The base of a motion platform is a flat, three-cornered deck of 10 mm mild steel. Along each long edge it needs a member underneath that stiffens it and ties the corners together.

- Datum: the middle of the deck's long edge, on its underside. The edge is 882 mm long. At both ends the deck turns through an inside angle of 120 degrees, and the member may not stand out past either edge.
- Near each end a 10 mm steel plate butts against its inner side over 150 mm. That plate lies 15 to 25 mm below the deck.
- Past each end of the deck, 0.5 mm clear of it, hangs the 20 mm thick lip of a corner block. It reaches 25 mm below the deck.
- One of the three members also carries the connector panel, of 5 mm steel, 600 mm long and 60 mm high. It is welded upright under the middle of the member, 5 to 10 mm in from the deck's edge.
- Room for the member itself below the deck: 30 mm.
- Load: 3 kN of pull along the edge, from the legs' outward thrust at peak, and the deck's bending and twist when the machine is rolled.
- The surroundings are indoor and dusty.
- 150 a year.

The pull is small, so stiffness and easy joining decide. I take 25 mm square tube in S235 with a 3 mm wall. Its section is about 256 mm², so 3 kN gives 12 N/mm². An angle or flat bar would carry that too, but a closed tube resists the deck's twist far better, and its flat sides suit all that is welded to it: the deck on top, the corner plate against the inner side, the connector panel underneath. At 25 mm its underside is also flush with those plates.

The tube is sawn to 897 mm along its middle. Both ends are mitred 30 degrees from square, so that they follow the deck's 120 degree corners. The inner side is therefore the longer one. There are no holes and no other cuts: S235 welds straight to the deck, and the same piece fits all three edges.

The model, in CadQuery:

```python
"""Side rail.

The origin is the middle of the tube, 12.5 mm in from the deck's edge and 12.5 mm below its underside.
x runs along the edge, y toward the middle of the deck, z up.
"""

import math
import cadquery as cq

BASE_SIDE, BASE_CORNER = 335, 570  # from the middle to a long side and to a corner flat
RAIL, RAIL_WALL, RAIL_R, RAIL_MITRE = 25, 3, 3, 30  # square tube
LIP_T, LIP_GAP = 20, 0.5  # the corner block hangs over the end of the deck
DECK_CORNER = BASE_CORNER - LIP_T - LIP_GAP


def flank(side, x):
    """Half the width, at x out from the middle, between two corner flats that lie `side` from the middle."""
    return (2 * side - x) / math.sqrt(3)


RAIL_L = 2 * flank(DECK_CORNER, BASE_SIDE - RAIL / 2)  # along its middle; both ends are mitred

inside = RAIL - 2 * RAIL_WALL
tube = (
    cq.Workplane("XY")
    .box(RAIL_L + 2 * RAIL, RAIL, RAIL)
    .edges("|X")
    .fillet(RAIL_R)
    .cut(cq.Workplane("XY").box(RAIL_L + 4 * RAIL, inside, inside))
)

# the mitred outline from above, wider than the tube
skew = RAIL * math.tan(math.radians(RAIL_MITRE))
outline = (
    cq.Workplane("XY")
    .polyline([
        (-RAIL_L / 2 + skew, -RAIL),
        (RAIL_L / 2 - skew, -RAIL),
        (RAIL_L / 2 + skew, RAIL),
        (-RAIL_L / 2 - skew, RAIL),
    ])
    .close()
    .extrude(RAIL, both=True)
)

result = tube.intersect(outline)
```
